In a tow tractor's cab, a 1.9 kg monitor has to stand behind the windscreen where the driver can read it. The cab's sill offers two M8 threads 60 mm apart across the tractor, and ends 16 mm behind them. Taken from the point midway between them on the sill's top, the middle of the monitor's back is 215 mm to the rear and 165 mm up, and its top leans 25 degrees toward the windscreen. Its fixing is VESA 75 with M4 threads. The windscreen rises from 52 mm ahead of that same point and slopes back at 23 degrees from the vertical. Allow for jolts of 5 g. Annual need: 20.

Both ends of this part are fixed, so the job is to join them stiffly with little work. A single strip of S235, 100 mm wide and 5 mm thick, does it with two folds. A 76 mm foot is bolted to the sill and runs on past its edge, an arm of about 210 mm rises to the rear, and a 142 mm face behind the monitor leans 25 degrees toward the windscreen.

The arm leaves the sill to the rear, so the monitor stays clear of the sloping glass. The width takes the 75 mm hole pattern with 10 mm of metal beside the holes.

Thickness follows from the jolt. At 5 g the monitor pulls 93 N on a lever of about 213 mm to the sill's edge. That is 20 N m over 417 mm³, or 48 MPa, and the strip's own weight adds about 28 MPa. The holes are 9 mm for the M8 bolts and 4.5 mm for the M4 screws, all cut before folding.

The part in CadQuery (millimetres):

```python
"""Monitor stand.

x runs to the rear, y to the tractor's right, z up; the origin is on the ground under the tractor's rear axle.
The point midway between the sill's two threads, on its top, lies at (-2745, 340, 1220).
"""

from math import cos, radians, sin
import cadquery as cq

SIDES = (-1, 1)  # left, right
NOSE_X = -2800
FENDER_T = 25
TOE_X = NOSE_X + FENDER_T
COWL_Z = 1210
SILL_T = 10
MONITOR_AT = (-2530, 340, 1385)
MONITOR_TILT = 25
BRACKET_T = 5
BEND_R = 6
QUARTER = 6.35  # 1/4-20 UNC
CLEAR = {3: 3.4, 4: 4.5, 5: 5.5, 6: 6.6, QUARTER: 7, 8: 9, 10: 11, 12: 13.5, 16: 17.5, 20: 22}
RIGHT = (0, 1, 0)


def beside(points, t):
    """The line that runs t to the left of points."""
    normals = [cq.Vector(a[1] - b[1], b[0] - a[0], 0).normalized() for a, b in zip(points, points[1:])]
    shifts = [(m + n) * (t / (1 + m.dot(n))) for m, n in zip(normals[:1] + normals, normals + normals[-1:])]
    return [(p[0] + s.x, p[1] + s.y) for p, s in zip(points, shifts)]


MONITOR_FACE = cq.Plane(
    origin=MONITOR_AT,
    xDir=RIGHT,
    normal=(cos(radians(MONITOR_TILT)), 0, sin(radians(MONITOR_TILT))),
)
SILL_TOP = cq.Workplane("XY", origin=(TOE_X + 30, MONITOR_AT[1], COWL_Z + SILL_T))

low, high = MONITOR_FACE.toWorldCoords((0, -90, 0)), MONITOR_FACE.toWorldCoords((0, 52, 0))
outside = [(TOE_X + 14, COWL_Z + SILL_T), (TOE_X + 90, COWL_Z + SILL_T), (low.x, low.z), (high.x, high.z)]
inside = beside(outside, BRACKET_T)

part = (
    cq.Workplane("XZ", origin=(0, MONITOR_AT[1] + 50, 0))
    .polyline(outside + inside[::-1])
    .close()
    .extrude(100)
)

# Bends
for corners, radius in ((inside[1:3], BEND_R), (outside[1:3], BEND_R + BRACKET_T)):
    for x, z in corners:
        part = part.edges(cq.selectors.NearestToPointSelector((x, MONITOR_AT[1], z))).fillet(radius)

part = (
    part.copyWorkplane(SILL_TOP)
    .pushPoints([(0, s * 30) for s in SIDES])
    .circle(CLEAR[8] / 2)
    .cutBlind(BRACKET_T)
    .copyWorkplane(cq.Workplane(MONITOR_FACE))
    .rarray(75, 75, 2, 2)  # VESA 75
    .circle(CLEAR[4] / 2)
    .cutBlind(-BRACKET_T)
)

result = part
```
